- Lines up a 16 kg battery with its power contacts as it is lowered by hand.
- Datum: top face of a plastic connector base, on the pin's axis.
- Below: a 6 mm hole, 18 mm deep, with a recess 11.2 mm across and 1.5 mm deep at its mouth.
- Two screws with 4.2 mm heads stand on the top face, 6.9 mm either side of the axis; they may be used to hold the pin.
- Above: the battery's plate has an 8.4 mm hole. The power posts beside the pin end 26 mm above the datum, and their sockets are level with the plate's underside. The battery must be centred before the posts enter.
- Above the plate there is room up to 37 mm from the datum.
- Side load 80 N at 26 mm height; rain.
- 40,000 a year, two per craft.

A small round part with a collar, wanted by the ten thousand, is cold headed from wire with no chips. Stainless 304 needs no plating that the battery would scrape off.

The upper pin is 8 mm across, 0.2 mm clear all round in the plate. That full diameter runs up to 26 mm, level with the posts' tips, so the battery is centred just as the posts meet their sockets. Above it a 7 mm cone narrows to 1.6 mm and catches a battery that is up to 3.4 mm off.

The 11 mm collar fills the recess and lies flush, and the screw heads overlap it by 0.7 mm. The shank is 5.96 mm across and 12.5 mm long, with a tapered end to start it in the hole. It is the weakest section: 80 N x 27.5 mm / 20.8 mm³ = 106 MPa, about half the yield of soft 304.

The part in FreeCAD (millimetres):

```python
"""Guide pin."""

import FreeCAD as App
import Part
from FreeCAD import Vector

PIN_COLLAR = 11


def spun(points):
    """A profile of (radius, z), revolved about z."""
    points = [Vector(r, 0, z) for r, z in points]
    face = Part.Face(Part.makePolygon(points + points[:1]))
    return face.revolve(Vector(0, 0, 0), Vector(0, 0, 1), 360)


GUIDE_PIN = [(0, -14), (2.5, -14), (2.98, -13), (2.98, -1.5), (PIN_COLLAR / 2, -1.5), (PIN_COLLAR / 2, 0), (4, 0), (4, 26), (0.8, 33), (0, 33)]

guide_pin = spun(GUIDE_PIN)

result = guide_pin
Part.show(result)
```
